Twelve equal teeth, each a stack of thin sheets, close into the stator of an eight-pole servo motor, and this is the sheet for the body of a tooth. About the shaft axis the ring is 54 mm outside, where an aluminium housing grips it, and 31 mm inside, around a rotor of 30.3 mm; a 2 mm pin from the housing reaches 0.7 mm into the back of one tooth, and each tooth is wound alone with 92 turns of wire 0.45 mm over its enamel, lined with 0.2 mm film, before the ring is closed and joined along its outside. The field alternates at 100 Hz at rated speed and 440 Hz at most, the ring reacts 2 N m at peak, and 4.9 million sheets are needed a year.

At nearly five million a year the sheet is stamped, from 0.5 mm M400-50A with bonding varnish, so that the die can bond each stack into one tooth.

The tooth is 4.1 mm wide. With twelve teeth and eight poles the yoke carries the tooth's flux divided by √3, so it needs 2.37 mm. A slot floor at radius 23.6 leaves 2.47 mm at the joints and still gives each coil side about 19 mm², enough for the 92 turns. The tip widens to 6 mm, which leaves slot openings of 2.1 mm at the bore.

One joint face has a 0.6 mm tongue and the other the matching groove, so neighbours line up when the ring closes. The outer edge drops by 0.1 mm at each joint to keep the weld below the 54 mm outside. A groove in the back, 2.1 mm wide and 0.9 deep, takes the housing's pin and gives the winder's chuck a hold.

The model, in build123d:

```python
"""Stator lamination."""

import math
from build123d import *

STATOR_PIN_D = 2
STATOR_PIN_IN = 0.7
TEETH = 12
STATOR_D, STATOR_BORE = 54, 31  # the teeth are clamped on a ground mandrel and laser-welded along their joints: 54 within 0.02
SHEET = 0.5
TOOTH_WIDE, TIP_WIDE, TIP_BACK, TIP_SLOPE, SLOT_FLOOR = 4.1, 6, 16.7, 25, 23.6  # the yoke behind the floor is deep enough to saturate later than the teeth
TONGUE, PUNCH_RADIUS = 0.6, 0.3
WELD_RELIEF_DEEP, WELD_RELIEF_WIDE = 0.1, 1.2  # keeps each bead below the outside diameter
BACK_GROOVE_WIDE, BACK_GROOVE_DEEP = STATOR_PIN_D + 0.1, STATOR_PIN_IN + 0.2  # for the winder's chuck, and for the pin in the housing


def tan(degrees):
    return math.tan(math.radians(degrees))


def polar(radius, degrees):
    return radius * math.cos(math.radians(degrees)), radius * math.sin(math.radians(degrees))


def tooth_outline():
    """One of twelve segments: a tongue on one joint lies in the groove of the next."""
    half, outer, inner = 180 / TEETH, STATOR_D / 2, STATOR_BORE / 2
    heel = SLOT_FLOOR / math.cos(math.radians(half))
    tip_edge = TIP_BACK - (TIP_WIDE - TOOTH_WIDE) / 2 * tan(TIP_SLOPE)
    tip_face = math.sqrt(inner**2 - (TIP_WIDE / 2) ** 2)
    joint, back = (heel + outer) / 2, half - math.degrees(WELD_RELIEF_WIDE / 2 / outer)
    with BuildSketch() as outline:
        with BuildLine():
            ThreePointArc(polar(outer, -back), (outer, 0), polar(outer, back))
            ThreePointArc((tip_face, -TIP_WIDE / 2), (inner, 0), (tip_face, TIP_WIDE / 2))
            for side in (1, -1):
                Polyline(polar(outer, side * back), polar(outer - WELD_RELIEF_DEEP, side * half), polar(joint, side * half + math.degrees(TONGUE / joint)), polar(heel, side * half),
                         (SLOT_FLOOR, side * TOOTH_WIDE / 2), (TIP_BACK, side * TOOTH_WIDE / 2), (tip_edge, side * TIP_WIDE / 2), (tip_face, side * TIP_WIDE / 2))
        make_face()
        fillet([v for v in outline.vertices() if abs(abs(v.Y) - TOOTH_WIDE / 2) < 0.01], PUNCH_RADIUS)
        with Locations((outer, 0)):
            RectangleRounded(2 * BACK_GROOVE_DEEP, BACK_GROOVE_WIDE, PUNCH_RADIUS, mode=Mode.SUBTRACT)
    return outline.sketch


with BuildPart() as lamination:
    extrude(tooth_outline(), amount=SHEET, dir=(0, 0, 1))

result = lamination.part
```
